A mower's rotor is an 89 mm steel tube turning at 2,890 rpm. Pairs of swinging blades hang on M10 bolts whose axes lie 66 mm from the tube's axis. Each bolt is held by two of the parts wanted here, one on either side of the blades, 9.8 mm apart. The bolt clamps them on a hardened bush 16 mm in diameter.

The blades have eyes of 15 mm radius and must be free to swing 109 degrees each way, until they lie on the tube.

Blades, bush and bolt pull outward with 1.6 kN per pair of parts. If one flail catches, the full rotor torque of 59 Nm can act at its bolt. Stones add shocks that we can't put a figure on. We use 18,600 a year.

Each part takes half the pull, 0.8 kN. Across the bolt hole, (29.9 - 10.3) x 6 mm remains, so the steady stress is 7 MPa. A caught flail puts 59 Nm / 66 mm = 894 N on the pair. At the tube that bends each part with 447 N x 21.5 mm, or about 7.5 MPa over a 36 mm wide root. The large reserve is for stones.

The shape is a 6 mm tongue of S355 that welds well to the tube. Its foot is cut to the tube's 44.5 mm radius, so it seats along its whole width. It tapers outward and ends 14 mm beyond the bolt's axis with rounded corners, just inside the blade's eye.

Laser cutting makes the curved foot and the 10.3 mm hole in one set-up, which keeps the bolt's radius the same on all parts and helps the balance.

CAD program (CadQuery, mm):

```python
"""Flail lug."""

import cadquery as cq

ROTOR_D = 89
FLAIL_RADIUS = 66
LUG_T, LUG_WIDTH, LUG_R = 6, 40, 14

lug = (
    cq.Workplane("XY")
    .polyline([
        (30, -LUG_WIDTH / 2),
        (FLAIL_RADIUS + LUG_R, -LUG_R + 1),
        (FLAIL_RADIUS + LUG_R, LUG_R - 1),
        (30, LUG_WIDTH / 2),
    ])
    .close()
    .extrude(LUG_T)
    .edges("|Z")
    .edges(">X")
    .fillet(12)
    .faces(">Z")
    .workplane(origin=(0, 0, 0))
    .pushPoints([(0, 0)])
    .hole(ROTOR_D)
    .pushPoints([(FLAIL_RADIUS, 0)])
    .hole(10.3)
)

result = lug
```
